A window cleaning robot clings to the glass by the 2.8 kPa of suction that this impeller makes at 21,000 rpm, turning anticlockwise seen from above, with 0.02 N m from its motor. It is carried by a knurled brass bush 5 mm across and 8 mm long, with a waist of 4.4 mm diameter and 2 mm width at its middle; heights count from that middle. Air enters from below through a 26 mm eye in a separate shroud, whose flat face lies at -6.5 and which is to be joined to the blades; for this the face has nine grooves, 0.7 mm deep and 0.2 mm narrower than the blades' tips. The housing is 79 mm across with its roof at +5, and three screw heads hang down to +2.6 between radii 8.2 and 13.8 mm. The air is damp and dusty, and 50,000 impellers are needed a year.

The suction sets the diameter. At 66 mm the tips run at 73 m/s, and ½ρu² = 3.2 kPa, a little over the target to allow for leaks. Stress from spinning is of the order of ρu² = 1,360 x 73² = 7 MPa, which glass-filled nylon carries easily. It is moulded round the bush, whose knurl carries the torque and whose waist keeps it from sliding out.

Nine blades curve back by 62° from the eye to the rim. They are 1.4 mm thick at the root, thin toward the tip for draft, and have 0.7 mm root fillets. Their tips run 0.7 mm past the shroud's face: in welding they melt their way into its narrower grooves, which centre it.

The back plate is 1.5 mm thick, which leaves 1.1 mm under the screw heads. A 10 mm hub gives the bush 2.5 mm of plastic all round. Near the edge a small rim, 1.4 x 1.5 mm, is there to be notched for balance.

The part in build123d (millimetres):

```python
"""Impeller. About the underside of its back plate."""

import math
from build123d import *

DRAFT = 1
ROOT_R = 0.5                    # fillet at the foot of ribs and bosses
IMPELLER_R, EYE_R, BLADES, BLADE_H, IMPELLER_T = 33, 13, 9, 6.5, 1.5
BLADE_SWEEP = 62
BLADE_T = 1.4
BLADE_SUNK = 0.7
BALANCE_RIM = (30.5, 1.4, 1.5)  # radius, width and height of the rim that is cut back to balance the impeller
FAN_HUB_D, FAN_HUB_L = 10, 8
BUSH_D = 5
BUSH_GROOVE = (4.4, 2)
UP = (Align.CENTER, Align.CENTER, Align.MIN)


def lean(height, angle=DRAFT):
    """How far a drafted face moves in over that height."""
    return abs(height) * math.tan(math.radians(angle))


def polar(radius, angle):
    return radius * math.cos(math.radians(angle)), radius * math.sin(math.radians(angle))


def rounds(points, root, tip, d, draft=0.0, mode=Mode.ADD):
    """Posts or holes along z, d across at height tip and wider by the draft toward height root."""
    wide, high = d / 2 + lean(tip - root, draft), abs(tip - root)
    with Locations([(x, y, min(root, tip)) for x, y in points]):
        if not draft:
            Cylinder(d / 2, high, align=UP, mode=mode)
        else:
            Cone(*((wide, d / 2) if tip > root else (d / 2, wide)), high, align=UP, mode=mode)


def feet(part, z, way=1):
    """The edges at which walls, ribs and bosses rise from the level z: upward, or downward if way is -1."""
    floors = [f for f in part.faces().filter_by(Plane.XY) if abs(f.center().Z - z) < 1e-3 and f.normal_at().Z * way > 0]
    edges = {e for floor in floors for e in floor.edges()}
    return [e for wall in part.faces() if (wall.center().Z - z) * way > 0.4 for e in wall.edges() if e in edges]


def section(corners, plane=Plane.XZ):
    """A face through corners (u, v), or (u, v, radius) where one is rounded."""
    with BuildSketch() as outline:
        Polygon(*[c[:2] for c in corners], align=None)
        for u, v, radius in (c for c in corners if len(c) == 3 and c[2] > 0):
            fillet(outline.vertices().sort_by_distance((u, v, 0))[0], radius)
    face = outline.face()
    return plane * (face if face.normal_at().Z > 0 else -face)


def blade_outline(thick):
    """One blade, curved back from the eye; the impeller turns anticlockwise."""
    inner, outer = EYE_R + 1.5, IMPELLER_R - 1.5
    with BuildSketch() as outline:
        SlotArc(Edge.make_three_point_arc(polar(inner, 0), polar((inner + outer) / 2, -0.6 * BLADE_SWEEP), polar(outer, -BLADE_SWEEP)), thick)
    face = outline.face()
    return face if face.normal_at().Z > 0 else -face


def bush_body():
    """The bush's outside, about its middle, drawn without its knurl; the groove keys it endways in the plastic."""
    r, half, (groove_d, groove_w) = BUSH_D / 2, FAN_HUB_L / 2, BUSH_GROOVE
    with BuildPart() as body:
        revolve(section([(0, -half), (r, -half), (r, -groove_w / 2), (groove_d / 2, -groove_w / 2), (groove_d / 2, groove_w / 2), (r, groove_w / 2), (r, half), (0, half)]), Axis.Z)
    return body.part


with BuildPart(mode=Mode.PRIVATE) as blade:
    loft([Plane.XY.offset(-BLADE_H - BLADE_SUNK) * blade_outline(BLADE_T - 2 * lean(BLADE_H)), blade_outline(BLADE_T)], ruled=True)
with BuildPart() as impeller:
    rounds([(0, 0)], 0, IMPELLER_T, 2 * IMPELLER_R)
    with PolarLocations(0, BLADES):
        add(blade.part)
    for end in (1, -1):
        rounds([(0, 0)], 0, end * FAN_HUB_L / 2, FAN_HUB_D, DRAFT)
    # Stock for balancing
    r, wide, high = BALANCE_RIM
    revolve(section([(r - wide / 2, IMPELLER_T), (r + wide / 2, IMPELLER_T), (r + wide / 2 - 0.1, IMPELLER_T + high), (r - wide / 2 + 0.1, IMPELLER_T + high)]), Axis.Z)
    # Roots of the blades, the hub and the rim
    fillet(feet(impeller.part, 0, -1), BLADE_T / 2)
    fillet(feet(impeller.part, IMPELLER_T), ROOT_R)
    add(bush_body(), mode=Mode.SUBTRACT)

result = impeller.part
```
